- Sits between the two ball bearings of a drone's lift motor and keeps their outer rings apart.
- Bearings: 20 × 42 × 12 mm, in one straight bore of 41.98 mm.
- From the lower face of the lower bearing: that bearing ends at 12 mm, and the upper one starts at 24 mm.
- The inner rings, up to 27 mm across, turn at up to 2,500 rpm with the shaft and mustn't be touched.
- The rotor's thrust, 425 N, can pass from the lower outer ring through this part to the upper one.
- A cover under the lower bearing, held by three M3 screws, clamps both outer rings through this part against a lip above the upper one.
- Sealed from rain, warm from the motor.
- 32,000 a year.

The thrust is small for a ring this size, so the choice is about cheap, parallel faces. I take 6061-T6 tube of 41.275 mm with a 2.4 mm wall and face and part it off at 12 mm. Outside and bore stay as drawn; only the two ends are cut, since only they touch the bearings.

The outside leaves 0.35 mm all round in the bore, so the spacer drops in without force. The bore is 36.5 mm, which keeps almost 5 mm away from the turning inner rings.

The section is 293 mm², and 425 N on it is 1.5 MPa. The cover's screws press harder: at 1.2 N·m each pulls about 2 kN, so all three and the thrust make 6.4 kN at most, or 22 MPa. The tube yields at about 240 MPa. Steel would only add weight. Aluminium also matches an aluminium housing as the motor warms. Tumbling removes the burrs that could hold a ring off its seat, and inside a sealed hub it needs no coating.

The model, in CadQuery:

```python
"""Bearing spacer. z = 0 is its own lower end, 12 mm above the lower face of the lower bearing."""

import cadquery as cq

BEARING_WIDE = 12
BEARING_Z = (9, 33)  # the bearings' lower faces, from the face that the motor stands on
SPACER_D, SPACER_WALL, SPACER_LONG = 41.275, 2.4, BEARING_Z[1] - BEARING_Z[0] - BEARING_WIDE

result = (
    cq.Workplane("XY")
    .circle(SPACER_D / 2)
    .circle(SPACER_D / 2 - SPACER_WALL)
    .extrude(SPACER_LONG)
)
```
